Wanted: the moving contact at the top of a 200 A outdoor fuse cutout. It takes current from two pins on the fuse holder, holds them until they are pulled out, and lets them snap in again.

Datum: the M8 bolt that clamps the part under a copper bar 36 mm wide; x = 0 is the bar's underside, z points away from the insulator. With the holder shut, the pins are at x = −24.3, z = 72.2. They are 11 mm thick and reach from y = 14 to 30 on each side. The holder's body, 32 mm wide, passes between the contact faces. The pins arrive from outside, moving toward the insulator.

A coil spring, 12.4 mm inside and 28 mm long as fitted, stands at z = 44 between this part and a steel hood at x = 7.5. It gives 240 N, of which about 80 N should reach the pins. A steel stop, clamped under this part by the same bolt, reaches up to z = 53. When the pins leave, it catches the part after 1.8 mm, before the spring can bend it for good. We need 20,000 a year.

The part must conduct well and still spring back, so I use hard chromium copper strip, 1.5 mm thick, which yields at about 400 N/mm². It is blanked and bent in a progressive die, with inside radii of 3 mm or more so that the hard strip doesn't crack.

From the bolt the leaf steps down about 21 mm, which makes the 28 mm of room for the spring. A pressed boss, 12 mm across at its base, centres the coil.

Beyond that the 36 mm strip widens to a fork of 62 mm with a 38 mm gap, 3 mm clear of the holder on each side. Each prong has a detent with flanks at 25 and 30°. Its inside radius of 5 mm is less than the pin's 5.5, so the pin rests on both flanks. A 26 mm ramp leads the pins in, and the gap opens to 54 mm at the tips.

The prongs together have 36 mm², or 5.6 A/mm².

The part in FreeCAD (millimetres):

```python
"""Contact leaf.

Here x = 0 is the leaf's face away from the bar; the bar's underside is at x = 1.5.
"""

import FreeCAD as App
import Part
from FreeCAD import Vector
from math import cos, radians, sin, tan

M8_HOLE = 8.5
UPPER_X = 154
FLAT_T = 5
UPPER_BOLT_Z = 118
FOOT = 12  # what stands beyond the bolt
TRUNNION = Vector(-183, 0, 156)
TOGGLE_L = 54
TOGGLE_RISE = 25
TUBE_RISE = 2.3
PIVOT = Vector(26, 0, -22)
PIN_AT = Vector(285, 0, -21)
PIN_D = 11
LEAF_T, LEAF_R, LEAF_W, FORK_W, FORK_ROOT = 1.5, 3, 36, 62, 58
FORK_GAP, FORK_MOUTH = 38, 54  # the hood centres the holder's end before its body can touch a prong
LEAF_X, LEAF_STEP, STEP_RISE = -20, 18, 11
FLANKS, FLANK_L, DETENT_R, RAMP_L, RAMP_LEAN = (25, 30), 4.5, 5, 26, 36
SPRING_Z = 44
BOSS_D = 7
BOSS_H = 2.5
BAR_T = 2.5
X_AXIS, Y_AXIS = Vector(1, 0, 0), Vector(0, 1, 0)
HOOD_X = LEAF_T + BAR_T + FLAT_T
SPRING_X = LEAF_X + LEAF_T / 2
AT_TOGGLE = App.Placement(TRUNNION, App.Rotation(Y_AXIS, -TOGGLE_RISE))
AT_TUBE = (AT_TOGGLE
           * App.Placement(Vector(TOGGLE_L, 0, 0), App.Rotation(Y_AXIS, TOGGLE_RISE - TUBE_RISE))
           * App.Placement(PIVOT * -1, App.Rotation()))
AT_UPPER = Vector(UPPER_X + FLAT_T / 2 - HOOD_X, 0, UPPER_BOLT_Z)
XZ = App.Placement(Vector(), App.Rotation(X_AXIS, 90))
YZ = App.Placement(Vector(), App.Rotation(Vector(1, 1, 1), 120))  # x along Y, y along Z


def polar(length, angle):
    return Vector(length * cos(radians(angle)), length * sin(radians(angle)), 0)


def rounded(*corners):
    """Polygon through corners (x, y, radius)."""
    points = [Vector(x, y, 0) for x, y, radius in corners]
    stops = []
    for i, (x, y, radius) in enumerate(corners):
        p = points[i]
        if not radius:
            stops.append([p])
            continue
        a = (points[i - 1] - p).normalize()
        b = (points[(i + 1) % len(points)] - p).normalize()
        half = a.getAngle(b) / 2
        inward = (a + b).normalize()
        stops.append([p + a * (radius / tan(half)),
                      p + inward * (radius / sin(half) - radius),
                      p + b * (radius / tan(half))])
    edges = []
    for i, stop in enumerate(stops):
        edges.append(Part.LineSegment(stops[i - 1][-1], stop[0]).toShape())
        if len(stop) == 3:
            edges.append(Part.Arc(*stop).toShape())
    return Part.Face(Part.Wire(edges))


def mirrored(*corners):
    """The same from its right half."""
    return rounded(*corners, *[(-x, y, radius) for x, y, radius in reversed(corners)])


def bent(path, t, *radii):
    """Section of a strip along its middle line, with one inside radius for each bend."""
    ways = [(b - a).normalize() for a, b in zip(path, path[1:])]
    normals = [Vector(-w.y, w.x, 0) for w in ways]
    sides = []
    for off in (t / 2, -t / 2):
        first = path[0] + normals[0] * off
        side = [(first.x, first.y, 0)]
        for i, radius in enumerate(radii):
            m, n = normals[i], normals[i + 1]
            corner = path[i + 1] + (m + n) * (off / (1 + m.dot(n)))
            inside = ways[i].cross(ways[i + 1]).z * off > 0
            side.append((corner.x, corner.y, radius if inside else radius + t))
        last = path[-1] + normals[-1] * off
        side.append((last.x, last.y, 0))
        sides.append(side)
    return rounded(*sides[0], *reversed(sides[1]))


def slab(outline, amount, place):
    """Outline extruded by amount each way, then placed."""
    solid = outline.translated(Vector(0, 0, -amount)).extrude(Vector(0, 0, 2 * amount))
    return solid.transformed(place.toMatrix())


def spring_boss(t):
    """Outside and inside of an emboss on a sheet whose top is at SPRING_X"""
    cone = Part.makeCone(BOSS_D / 2 + BOSS_H, BOSS_D / 2, BOSS_H, Vector(SPRING_X, 0, SPRING_Z), X_AXIS)
    return cone, cone.translated(Vector(-t, 0, 0))


def step_z(x):
    return LEAF_STEP - x * tan(radians(STEP_RISE))


pin = AT_TUBE.multVec(PIN_AT) - AT_UPPER
pin, reach, (low, high) = Vector(pin.x, pin.z, 0), (PIN_D + LEAF_T) / 2, FLANKS
seat = pin + polar(reach, -low)
root = Vector(LEAF_X, seat.y - (seat.x - LEAF_X) / tan(radians(low)), 0)
apex = pin + polar(reach / cos(radians(low + high) / 2), (high - low) / 2)
knee = pin + polar(reach, high) + polar(FLANK_L, high + 90)
tip = knee + polar(RAMP_L, 90 - RAMP_LEAN)
path = [Vector(LEAF_T / 2, -FOOT, 0), Vector(LEAF_T / 2, step_z(LEAF_T / 2), 0), Vector(LEAF_X, step_z(LEAF_X), 0),
        root, apex, knee, tip]
edge = [(LEAF_W / 2, -FOOT, 3), (LEAF_W / 2, FORK_ROOT - 24, 5), (FORK_W / 2, FORK_ROOT - 6, 5), (FORK_W / 2, tip.y + 1, 0),
        (FORK_GAP / 2, tip.y + 1, 0), (FORK_GAP / 2, FORK_ROOT, 3)]

leaf = slab(bent(path, LEAF_T, LEAF_R, LEAF_R, LEAF_R, DETENT_R, LEAF_R), FORK_W, XZ)
leaf = leaf.common(slab(mirrored(*edge), FORK_W, YZ))

# the prongs open toward their tips
at_tip = App.Placement(Vector(tip.x, 0, tip.y), App.Rotation(Y_AXIS, RAMP_LEAN)) * YZ
mouth = mirrored((FORK_MOUTH / 2, 0, 0), (FORK_GAP / 2, 6 - RAMP_L, 0))
leaf = leaf.cut(slab(mouth, LEAF_T, at_tip))

boss, dent = spring_boss(LEAF_T)
leaf = leaf.fuse(boss).cut(dent)
leaf = leaf.cut(Part.makeCylinder(M8_HOLE / 2, 3 * LEAF_T, Vector(-LEAF_T, 0, 0), X_AXIS))

result = leaf.removeSplitter()
Part.show(result)
```
